Gloved users open the sample lid of a spectrophotometer from the front. The panel below that lid covers the sample chamber and must give their fingers room. In mm: x from the middle, y from the front, z from the bench.
- Lid: front edge at y 0, z 161.5, from x -171 to -35. Its left corner is bevelled, 6.5 across and 11 back.
- Chamber: front wall at y 27 at z 82, leaning 1° forward toward the top. Screws of 2.9 mm come through it from behind at x -140 and -66, z 92 and 134.
- Magnet bosses on the chamber: 8.4 across, at x -163 and -43, y 19, z 154.5 to 161.5.
- Neighbouring front panel: begins at x -35; its face runs from y 0 at z 161 to y 8 at z 47.5. Lie flush with it.
- Tray: its lip stands at y 30, up to z 51.5. Close the gap in front of it.
- Drips of water and ethanol.
- 3,000 a year.

Fingers must get under the lid's front edge, so the top of this panel has a recess about 115 mm wide, 18 mm high and 11 mm deep. That takes four gloved fingertips.

The chamber's magnets set the depth. With 3 mm of wall behind it the recess ends at y 14, and the right magnet boss begins at 19 - 4.2 = 14.8 mm. Only 0.8 mm is left.

The panel is a 3 mm injection moulding in PC-ABS V0. The recess, the four screw bosses and the sill all run front to back, so the mould opens that way without slides. The recess's walls slope by 20°.

The bosses reach back to the chamber wall and take screws from inside it, so none shows on the front. The face leans forward by 4° to lie flush with its neighbour. At the bottom a sill runs back to y 29, just in front of the tray's lip, to close the view into the instrument. It runs into both side walls and ends 0.8 mm short of their outer faces, at x -170.2 and -36.2 along its back edge. A sill from x -163.5 to -42.9 would leave a slot of about 4.5 mm between each end and the side wall. The side walls themselves end at y 25, 4 mm before the sill does, so it has to fill the corners behind them too. At the left corner it is trimmed to the bevel.

The part in FreeCAD (millimetres):

```python
"""Compartment front."""

import math

import FreeCAD as App
import Part
from FreeCAD import Vector

WALL = 3
GAP = 0.8
LEFT = -171
SPLIT = -35
SEAM_Z, CHIN_Z, LEAN, BEVEL, RETURN = 161, 47.5, 4, (6.5, 11), 17  # top, bottom, overhang, edge bevel and depth of the front
LIP_Y = 29
RECESS_X, RECESS_Z, RECESS_DEPTH = -154, 144, 11
PILOT = 2.3
BOSS = 6.5
FRONT_SCREWS = [(x, z) for x in (-140, -66) for z in (92, 134)]
DECK = 37
SPACER = 45
BASE_Z = DECK + SPACER


def tan(angle):
    return math.tan(math.radians(angle))


CHAMBER_Y = (27, 267)
X = Vector(1, 0, 0)
Y = Vector(0, 1, 0)


def peg(at, way, d, length, draft):
    """A round boss or hole that narrows along its way by the draft."""
    return Part.makeCone(d / 2, d / 2 - length * tan(draft), length, at, way)


def outline(corners, z=0, inset=0):
    """A convex wire at height z through corners (u, v, radius) that run counter-clockwise."""
    points, runs = [Vector(c[0], c[1], z) for c in corners], []
    for k, p in enumerate(points):
        a = (points[k - 1] - p).normalize()
        b = (points[(k + 1) % len(points)] - p).normalize()
        half, middle = a.getAngle(b) / 2, (a + b).normalize()
        p = p + middle * (inset / math.sin(half))
        r = corners[k][2] - inset if len(corners[k]) > 2 else 0
        if r > 0:
            runs.append([p + a * (r / math.tan(half)), p + middle * (r / math.sin(half) - r), p + b * (r / math.tan(half))])
        else:
            runs.append([p])
    edges = []
    for k, run in enumerate(runs):
        edges.append(Part.LineSegment(runs[k - 1][-1], run[0]).toShape())
        if len(run) > 1:
            edges.append(Part.Arc(*run).toShape())
    return Part.Wire(edges)


def oblong(w, h):
    return [(u * w / 2, v * h / 2) for u, v in ((-1, -1), (1, -1), (1, 1), (-1, 1))]


def prism(corners, placement, length, draft, inset=0):
    """An extrusion from the placement's XY plane that narrows by the draft."""
    far = outline(corners, length, inset + abs(length) * tan(draft))
    solid = Part.makeLoft([outline(corners, 0, inset), far], True, True)
    solid.Placement = placement
    return solid


def face_y(z):
    return (SEAM_Z - z) * tan(LEAN)


DOOR_PLAN = [(LEFT + BEVEL[0], 0), (SPLIT - GAP / 2 - 0.2, 0), (SPLIT - GAP / 2, RETURN), (LEFT, RETURN), (LEFT + 0.2, BEVEL[1])]


def fascia(plan, inset):
    """The body of a front piece, which overhangs toward the top; with an inset, the room behind it."""
    middle = sum(x for x, _ in plan) / len(plan)
    corners = [(x + math.copysign(inset / 10, x - middle), y + 2 * inset) if y == RETURN else (x, y) for x, y in plan]
    lean = Vector(0, -tan(LEAN), 1)
    face = Part.Face(outline(corners, SEAM_Z, inset)).translated(lean * 5)
    return face.extrude(lean * -130)


def front_shell(plan, backing):
    """A hollow front piece with its sill and a backing, trimmed at the top, chin and lip."""
    x = [c[0] for c in plan]
    at = Vector((max(x) + min(x)) / 2, face_y(CHIN_Z) + 2, CHIN_Z + 0.5)
    deep = [(u, 2 * RETURN if v == RETURN else v) for u, v in plan]  # the sill runs on behind the side walls
    sill = prism(oblong(max(x) - min(x) - 1, 5), App.Placement(at, App.Rotation(X, -90)), 25, 1)
    sill = sill.common(fascia(deep, 0.2))  # keeps its corner inside the bevel
    shell = fascia(plan, 0).cut(fascia(plan, WALL)).fuse(sill).fuse(backing)
    side = [(-1, CHIN_Z + 0.35), (LIP_Y, CHIN_Z), (LIP_Y, SEAM_Z - 0.3), (-1, SEAM_Z), (-1, CHIN_Z + 0.35)]
    room = Part.Face(Part.makePolygon([Vector(LEFT - 5, y, z) for y, z in side])).extrude(X * 350)
    return shell.common(room).removeSplitter()


def stud(x, z, y):
    """A screw boss behind a front piece that ends at y."""
    at = Vector(x, y, z)
    return peg(at, Y * -1, BOSS, y - face_y(z) - 1.5, -1), peg(at, Y * -1, PILOT, y - face_y(z) - 2.2, 0.5)


def finger_recess(grow):
    mouth = [(RECESS_X - 1, 170), (RECESS_X + 3, RECESS_Z - 1, 5), (SPLIT + 20, RECESS_Z - 1), (SPLIT + 20, 170)]
    front = App.Placement(Vector(0, -1, 0), App.Rotation(X, 90))
    return prism(mouth, front, -RECESS_DEPTH - 1 - grow, 20, -grow * 1.06)


def chamber_front(z):
    return CHAMBER_Y[0] - (z - BASE_Z) * tan(1)


backing = finger_recess(WALL).common(fascia(DOOR_PLAN, 0))
door = front_shell(DOOR_PLAN, backing).cut(finger_recess(0))
studs = [stud(x, z, chamber_front(z + BOSS / 2)) for x, z in FRONT_SCREWS]
door = door.fuse([boss for boss, _ in studs]).removeSplitter()
door = door.cut([hole for _, hole in studs])

result = door.removeSplitter()
Part.show(result)
```
